This part carries both lenses of a pair of screen glasses and passes the head grip from one side to the other. Sizes are for the wearer's left half: x left and y back from the middle of the bridge, z up from the line of the temple stems.

- Lens: an edge groove 1 mm wide and 0.45 mm deep. Its floor spans x 7 to 62.5 and z −36.3 to 5.8, on a sphere of radius 88 mm centred at (12.7, 88.1, −6). The lens can't be sprung, so its holder must open.
- A bought lock with an M1.4 screw closes the holder: 2.2 mm barrels, welded behind it at x 64.2, z −7.5.
- Temple: a 3.6 mm high stem laps the inside, centred at (69.5, 32.8, 0) and splayed 9.5° outward. Two 1.37 mm screw shoulders stand 7.2 mm apart. The screws clamp the stem and this part to a block on the outside, 13 mm long and 3.4 mm high, flush with this part's rear end.
- Nose-pad wire, 1 mm, welded behind x 8.7, z −15.7.
- Load: 2.5 N outward, 73 mm behind and 31 mm above the temple joint's centre, without set.
- Thinnest saw: 0.4 mm.
- 20,000 a year.

The load bends this part from one temple to the other, so it has to be a spring with no joints in it. I stamp it in one piece from spring-hard 301 stainless, 0.91 mm thick, which enters the 1 mm lens groove directly. The rims are crowned to the lens's 88 mm radius.

The brow, about 1.5 mm wide, is the weakest place: with the lower rim sharing the load, I estimate up to 890 MPa, still to be tested, against a yield near 1120 MPa. Beside a 1.4 mm screw hole the 4.8 mm endpiece keeps 3.4 mm and sees about 405 MPa in bending, or 450 MPa with the load's twist.

The lower rim is only 1.1 mm wide, so that it springs open easily for the lens. A 0.4 mm saw cut at z −7.5 splits the rim where the lock closes it. A blind slit, 0.7 mm wide, runs into the corner above. It is narrower than the sheet is thick, too narrow to punch in such hard strip, so a laser cuts it in the flat blank. The tightest bend, beside the bridge, has a 4.5 mm radius, enough for hard strip. Polishing and dark chrome finish it.

The model, in FreeCAD:

```python
"""Front."""

import FreeCAD as App
import Part
from FreeCAD import Vector

FRONT_T = 0.91
BASE_R = 88  # rims and lenses have curve base 6
BRIDGE_TURN, CREASE_TURN, RIM_TURN, SPLAY = 16, -21.5, 41.5, 9.5
BRIDGE_R, CREASE_R, CORNER_R = 9.5, 4.5, 8.5
END_X, END_L, END_W, END_R = 67.8, 17, 4.8, 0.4
CORNER_TURN = 90 - SPLAY - BRIDGE_TURN - CREASE_TURN - RIM_TURN
FRONT_COURSE = [(BRIDGE_R, BRIDGE_TURN), (CREASE_R, CREASE_TURN), (BASE_R, RIM_TURN), (CORNER_R, CORNER_TURN)]
CROWN_Z = -6  # height of the rims' centres of curvature
END_SAG = 0.06  # the crown brings the endpiece this far inward at the height of the stem
EYE = [(38, 5.8), (28, 5.1), (20, 3.6), (13, 1.4), (9, -0.7), (7, -4), (7.6, -8.5), (10, -15), (13.2, -22), (16.8, -27.4), (21.7, -32.3),
       (28.7, -35.4), (37.6, -36.3), (46.6, -35.2), (53.6, -32), (58.6, -26.1), (61.3, -19), (62.5, -10), (62.1, -3), (60.3, 1), (55.6, 3.8), (48, 5.2)]
RIM_W = 1.1
BROW = [(0, 0.7), (4, 1.1), (10, 2.7), (18, 4.8), (28, 6.6), (38, 7.3), (48, 6.7), (56, 5.6), (61.5, 4.4), (65, 3.2)]
CHEEK = [(65.5, -4.4), (65.1, -7.5), (64.6, -10), (63.4, -13), (62.3, -16)]
NOSE = [(17, -28.4), (13.9, -25.8), (10.8, -20.3), (7.9, -14.6), (5.1, -7.3), (3.2, -4.8), (0, -4.1)]
SLIT_X, SLIT_W = 65.2, 0.7
SPLIT_Z, SPLIT_W = -7.5, 0.4  # as wide as the thinnest saw
LENS_AT = (35, -15)
BLOCK_L = 13
SCREW_SPACING = 7.2
SCREW_HOLE = 1.4


def walk(course):
    """The places at the start of a course along x, and at the middle and end of each of its arcs."""
    places = [App.Placement()]
    for radius, angle in course:
        start = places[-1]
        side = radius if angle > 0 else -radius
        for turn in (angle / 2, angle):
            places.append(start * App.Placement(Vector(0, side, 0), App.Rotation(Vector(0, 0, 1), turn))
                          * App.Placement(Vector(0, -side, 0), App.Rotation()))
    return places


def point(place, x=0, y=0):
    """A point in plan, given in the frame of a place."""
    return place.multVec(Vector(x, y, 0))


FRONT_PLACES = walk(FRONT_COURSE)
FRONT_PLACES.append(FRONT_PLACES[-1] * App.Placement(Vector(END_L, 0, 0), App.Rotation()))
CENTRE = point(FRONT_PLACES[4], 0, BASE_R)
JOINT = FRONT_PLACES[-1] * App.Placement(Vector(-BLOCK_L / 2, END_SAG, 0), App.Rotation())
SCREWS = [(way * SCREW_SPACING / 2, 0) for way in (-1, 1)]
ROUND = [k / 72 for k in range(72)]


def spline(points, **options):
    """A smooth edge through points in front view."""
    curve = Part.BSplineCurve()
    curve.interpolate([Vector(x, 0, z) for x, z in points], **options)
    return curve.toShape()


def grown(points, grow):
    """Points around a smooth closed curve through points that run anticlockwise, grown outward."""
    curve = spline(points, PeriodicFlag=True)
    places = [curve.getParameterByLength(t * curve.Length) for t in ROUND]
    moved = [curve.valueAt(u) + curve.tangentAt(u).cross(Vector(0, -grow, 0)) for u in places]
    return [(p.x, p.z) for p in moved]


def sheet_side(offset):
    """Points along one side of the whole sheet, from end to end, with a single arc across the bridge."""
    half = [point(p, 0, offset) for p in FRONT_PLACES]
    return [Vector(-p.x, p.y, 0) for p in half[:1:-1]] + half[:1] + half[2:]


def side_edges(points):
    """The edges along one side of the sheet: a line at each end and arcs between them."""
    edges = [Part.makeLine(points[0], points[1])]
    for start, middle, end in zip(points[1:-2:2], points[2:-1:2], points[3:-1:2]):
        edges.append(Part.Arc(start, middle, end).toShape())
    edges.append(Part.makeLine(points[-2], points[-1]))
    return edges


def crowned_sheet():
    """The section in plan, swung up and down about the line through both rims' centres of curvature."""
    swing = 35
    outer = sheet_side(-FRONT_T / 2)
    inner = sheet_side(FRONT_T / 2)[::-1]
    section = Part.Face(Part.Wire(
        side_edges(outer)
        + [Part.makeLine(outer[-1], inner[0])]
        + side_edges(inner)
        + [Part.makeLine(inner[-1], outer[0])]
    ))
    axis = Vector(1, 0, 0)
    sheet = section.revolve(CENTRE, axis, 2 * swing).rotated(CENTRE, axis, -swing)
    return sheet.translated(Vector(0, 0, CROWN_Z))


def extruded(edges):
    """A closed outline in front view, extruded far to the front and back."""
    face = Part.Face(Part.Wire(edges))
    return face.translated(Vector(0, -BASE_R, 0)).extrude(Vector(0, 2 * BASE_R, 0))


def front_outline():
    """The left half of the front: brow, endpiece, bridge and rim, with the corner's slit and the rim's split."""
    far = point(FRONT_PLACES[-1]).x + FRONT_T
    end = Part.makePolygon([
        Vector(END_X, 0, END_W / 2),
        Vector(far, 0, END_W / 2),
        Vector(far, 0, -END_W / 2),
        Vector(END_X, 0, -END_W / 2),
    ])
    outline = extruded([
        spline([*BROW, (END_X, END_W / 2)], InitialTangent=Vector(1, 0, 0), FinalTangent=Vector(1, 0, -0.1)),
        *end.Edges,
        spline([(END_X, -END_W / 2), *CHEEK]),
        Part.makeLine(Vector(CHEEK[-1][0], 0, CHEEK[-1][1]), Vector(NOSE[0][0], 0, NOSE[0][1])),
        spline(NOSE, InitialTangent=Vector(-1, 0, 0.6), FinalTangent=Vector(-1, 0, 0)),
        Part.makeLine(Vector(NOSE[-1][0], 0, NOSE[-1][1]), Vector(BROW[0][0], 0, BROW[0][1])),
    ])
    rim = extruded([spline(grown(EYE, RIM_W), PeriodicFlag=True)])
    eye = extruded([spline(EYE, PeriodicFlag=True)])
    outline = outline.fuse(rim).cut(eye)
    for x, z, width in (SLIT_X, 0, SLIT_W), (far, SPLIT_Z, SPLIT_W):
        slit = Part.makeBox(x - LENS_AT[0], 2 * BASE_R, width, Vector(LENS_AT[0], -BASE_R, z - width / 2))
        outline = outline.cut(slit)
    return outline


def make_front():
    screw_holes = [
        Part.makeCylinder(
            SCREW_HOLE / 2,
            2 * FRONT_T,
            JOINT.multVec(Vector(x, -FRONT_T, z)),
            JOINT.Rotation.multVec(Vector(0, 1, 0)),
        )
        for x, z in SCREWS
    ]
    screw_holes += [hole.mirror(Vector(0, 0, 0), Vector(1, 0, 0)) for hole in screw_holes]
    half = front_outline()
    outline = half.fuse(half.mirror(Vector(0, 0, 0), Vector(1, 0, 0)))
    front = crowned_sheet().common(outline)
    ends = sorted(front.Faces, key=lambda f: f.CenterOfMass.y)[-2:]
    corners = sorted((e for f in ends for e in f.Edges), key=lambda e: e.Length)[:4]
    front = front.makeFillet(END_R, corners)
    for hole in screw_holes:
        front = front.cut(hole)
    return front


result = make_front()
Part.show(result)
```
